- Both legs of a 230 mm walking toy hang on this part and rock 10 degrees each way on it.
- Datum: the middle of the gearbox that it crosses.
- Gearbox seats: from 14.5 to 22 mm on each side, bore 3.95 mm on the right and 4.05 mm on the left.
- Legs: plastic bores of 4.1 mm or a little more, from 22.3 to 38.2 mm on each side. They must turn freely but not come off.
- Each leg is kept on by an M2.5 x 6 screw with a 7 mm washer head, which must not clamp the leg.
- Load: a child pulls a foot outward with 20 N, 67 mm below the axis, so 1.34 N m on either end. 100 N on the body adds up to 50 N a leg in another case.
- Dry indoor use, greased. 200,000 a year.

The foot pull settles the material. At the gearbox wall, 1,340 N mm on a 4 mm round gives 32 x 1,340 / (π x 4³) = 213 MPa. That is far beyond the usual toy plastics but within drawn steel.

I take free-cutting bar at its drawn diameter, so only the ends need machining: saw, face, chamfer 0.3 mm, drill and tap.

The length is 76.7 mm. Each end then stands 0.15 mm beyond the leg's outer face. The screw's washer head tightens on the steel, and the leg keeps 0.15 mm of play under the head.

The M2.5 thread is 7 mm deep for the 6 mm screw, in a hole drilled 8.5 mm. It leaves 0.75 mm of wall round the thread. That is acceptable because the bending moment falls off toward the end.

The rod is the same at both ends, so it cannot be put in the wrong way round.

The part in FreeCAD (millimetres):

```python
"""Hip axle. One steel rod through the gearbox carries both legs. Each end is tapped for a hip screw."""

import FreeCAD as App
import Part
from FreeCAD import Vector

PLAY = 0.15  # of each leg, under its screw's head
THREAD_D = 2.5
TAP_DRILL = 2.05
LEG_X = 36
HIP_EYE = 2.2
HIP_AXLE_D, HIP_AXLE_HALF, HIP_AXLE_CHAMFER, HIP_THREAD_L, HIP_DRILL_L = 4, LEG_X + HIP_EYE + PLAY, 0.3, 7, 8.5


def round_part(section):
    """A turned body from its half section (r, z)."""
    points = [Vector(r, 0, z) for r, z in section]
    face = Part.Face(Part.makePolygon(points + points[:1]))
    return face.revolve(Vector(0, 0, 0), Vector(0, 0, 1), 360)


r, end, thread, drill = HIP_AXLE_D / 2, HIP_AXLE_HALF, THREAD_D / 2, TAP_DRILL / 2
half = [(r, end - HIP_AXLE_CHAMFER), (r - HIP_AXLE_CHAMFER, end), (thread, end), (thread, end - HIP_THREAD_L), (drill, end - HIP_THREAD_L), (drill, end - HIP_DRILL_L), (0, end - HIP_DRILL_L - 0.6)]

result = round_part(half[::-1] + [(r, -z) for r, z in half])
Part.show(result)
```
